Please design the piece that closes the nose of our toy quadcopter under its hood, with an open grille and two headlamps. We need 200,000 a year.

Datum: aircraft centreline; y forward, z up from the ground.
- Lamps: 3 mm, looking forward at x = ±19.5, z = 36.85. Their 3.8 mm flanges seat forward at y = 57.6, and they go in from behind.
- Lower shell: flat at z = 32.4 out to x = ±16.9, then at 33.7, but there only as far forward as y = 54. Its side walls end at y = 54, from x = ±22.1 outward. Two ribs at x = ±7.5 to 8.7 have their rear faces at y = 60.45 and tops at z = 32.3; the space behind them is free out to the shell's walls at x = ±14.3, and the space between them forward to y = 61.6.
- Upper shell: flat at z = 40, lowered on last.

The piece is laid in from above and must not slide out forward. Nothing stands ahead of y = 69.4. There is no load beyond handling and knocks.

The shells already close above and below, so the insert needs no screws, only a hold against sliding forward and sideways. A lip 20 mm wide and 1.2 mm thick hangs to z = 30.8, with its front face at y = 60.4, just behind the two ribs. Sideways a flat lip would hold nothing: the insert could slip about 4 mm either way, and the lamps with it. So the hanging part of the lip is 1 mm thicker from x = -7.4 to 7.4, and this key sits between the ribs with 0.1 mm to spare on each side. Its front, at y = 61.4, stays 0.2 mm short of the shell, so that the lip meets the ribs first. The lamp housings start at y = 54.1 and meet the side walls if the nose is pushed in. The top at 39.9 leaves 0.1 mm under the upper shell.

It is moulded in ABS and drawn along y, the lamps' own direction. That draw forms the four through slots, 0.55 mm high, and the stepped lamp bores without slides. Each bore takes the flange from behind, narrows to 3.08 mm for the lamp's body and opens to 4 mm at the mouth. The housings taper forward for draft. The grille is a bowed, slanted plate, 2.8 mm deep.

The part in FreeCAD (millimetres):

```python
"""Nose insert."""

import FreeCAD as App
import Part
from FreeCAD import Vector

SIDES = (1, -1)
GRILLE = {32.5: [(16.6, 62.4), (0, 63.6)], 39.9: [(15.6, 65.7), (0, 67)]}
GRILLE_T, SLOTS, SLOT_H, SLOT_PITCH, SLOT_HALF = 2.8, 4, 0.55, 1.6, 14.3
LAMP_X, LAMP_Z, LAMP_BACK, LAMP_FRONT, LAMP_SEAT = 19.5, 36.85, 54.1, 63, 57.6
LAMP_SIDES, LAMP_H, LAMP_MOUTH_R = (15.3, 23.1), 6.1, 2
NOSE_LIP = (10, 59.2, 60.4, 30.8)  # half width, from y, to y, lower edge
NOSE_KEY = (7.4, 61.4)  # sits between the lower shell's ribs: half width, to y
LED_R, LED_FLANGE_R = 1.5, 1.9  # 3 mm lamp


def outline(points):
    """A closed wire through corners."""
    return Part.makePolygon(points + points[:1])


def across(points, x0, x1):
    """A (y, z) profile extruded along x."""
    face = Part.Face(outline([Vector(x0, y, z) for y, z in points]))
    return face.extrude(Vector(x1 - x0, 0, 0))


def grille_plate(front, back):
    """The slanted, bowed plate of the grille between two depths behind its face."""
    sections = []
    for z, ((x, y), (_, mid)) in GRILLE.items():
        a, b = Vector(-x, y - back, z), Vector(x, y - back, z)
        c, d = Vector(x, y - front, z), Vector(-x, y - front, z)
        sections.append(Part.Wire([
            Part.Arc(a, Vector(0, mid - back, z), b).toShape(),
            Part.makeLine(b, c),
            Part.Arc(c, Vector(0, mid - front, z), d).toShape(),
            Part.makeLine(d, a),
        ]))
    return Part.makeLoft(sections, True, True)


low, high = min(GRILLE), max(GRILLE)
inner, outer = LAMP_SIDES
ends = ((LAMP_BACK, inner, outer, LAMP_H / 2), (LAMP_FRONT, inner - 0.15, outer - 0.6, LAMP_H / 2 - 0.15))

nose = grille_plate(0, GRILLE_T)
for k in range(SLOTS):
    z = (low + high) / 2 + (k - (SLOTS - 1) / 2) * SLOT_PITCH
    nose = nose.cut(Part.makeBox(2 * SLOT_HALF, 70 - LAMP_BACK, SLOT_H, Vector(-SLOT_HALF, LAMP_BACK, z - SLOT_H / 2)))

(half, y0, y1, z), sill = NOSE_LIP, (low + high - (SLOTS - 1) * SLOT_PITCH - SLOT_H) / 2
nose = nose.fuse(across([(y0, z), (y1, z), (y1, low), (y1 + 2, low), (y1 + 2, sill), (y0, sill)], -half, half))
key, front = NOSE_KEY
nose = nose.fuse(Part.makeBox(2 * key, front - y0, sill - z, Vector(-key, y0, z))).removeSplitter()

# from y, to y, radius at each end
bore = [
    (LAMP_BACK, LAMP_SEAT, LED_FLANGE_R + 0.15, LED_FLANGE_R + 0.05),
    (LAMP_SEAT, LAMP_SEAT + 2, LED_R + 0.04, LED_R + 0.04),
    (LAMP_SEAT + 2, LAMP_SEAT + 2.6, LED_R + 0.04, LAMP_MOUTH_R - 0.2),
    (LAMP_SEAT + 2.6, LAMP_FRONT, LAMP_MOUTH_R - 0.2, LAMP_MOUTH_R),
]
for s in SIDES:
    sections = []
    for y, a, b, up in ends:
        sections.append(outline([
            Vector(s * a, y, LAMP_Z - up),
            Vector(s * b, y, LAMP_Z - up),
            Vector(s * b, y, LAMP_Z + up - 0.5),
            Vector(s * (b - 0.5), y, LAMP_Z + up),
            Vector(s * a, y, LAMP_Z + up),
        ]))
    nose = nose.fuse(Part.makeLoft(sections, True, True))
    for start, end, r0, r1 in bore:
        base, axis = Vector(s * LAMP_X, start, LAMP_Z), Vector(0, 1, 0)
        if r0 == r1:
            nose = nose.cut(Part.makeCylinder(r0, end - start, base, axis))
        else:
            nose = nose.cut(Part.makeCone(r0, r1, end - start, base, axis))

result = nose.removeSplitter()
Part.show(result)
```
